- Job: tension a drive belt on a small vehicle by pushing an axle's bearing housing sideways along slots in the chassis wall.
- Datum: the axle's centre, and the wall's outer face.
- Housing: round flange of 47 mm radius, 10 mm thick, flat on the wall. It moves 4 mm either way.
- Wall: 3.42 mm sheet with two 5.5 mm holes, 62 mm beside the axle, 13 mm above and below its height. Both faces can be reached.
- Pushing element: an M6 x 25 set screw, square to the flange's rim.
- Load: 2 kN, from 80 N m on a pulley of 40.7 mm pitch radius.
- Room: up to 76 mm from the axle and 25 mm off the wall; the wheel turns outside that.
- Dry halls, some dust. 60 a year.

The jack is a threaded block that stays put while its screw pushes. A 40 mm length of 12.7 mm square 6061 bar does this with three tapped holes, so it is sawn, drilled and anodised; nothing needs milling to shape.

Two M5 threads match the wall's holes, and the screws come from inside the wall. In shear they carry 2,000 N / (2 × 14.2 mm²) = 70 MPa. The push acts 6.35 mm off the wall and tips the block about its far edge, which is 6.35 mm from the screws, so they also share 2,000 N in tension, another 70 MPa. Together that makes √(70² + 3 × 70²) = 140 MPa, and stainless A2-70 screws yield at 450 MPa. The M6 thread crosses the bar at half its height, 6.35 mm off the wall, so the screw's 4 mm tip lands wholly on the 10 mm flange's rim.

The near face stands 8.65 mm from the flange in mid-position. That leaves 4.65 mm when the housing comes closest. At the far end of travel the 25 mm screw still fills all but 0.35 mm of the thread.

The part in CadQuery (millimetres):

```python
"""Belt jack. Its screw pushes an idle axle's housing along the slots.
The origin is the axle's centre on the wall's outer face; x is up, z points away from the wall"""

import cadquery as cq

SIDES = (-1, 1)

JACK = 12.7
JACK_L = 40
JACK_Y = -62

result = (
    cq.Workplane("XY", origin=(0, JACK_Y, 0))
    .box(JACK_L, JACK, JACK, centered=(True, True, False))
    .faces(">Z")
    .workplane(origin=(0, JACK_Y, JACK))
    .pushPoints([(s * 13, 0) for s in SIDES])
    .hole(5)
    .faces("<Y")
    .workplane(origin=(0, JACK_Y - JACK / 2, JACK / 2))
    .hole(6)
)
```
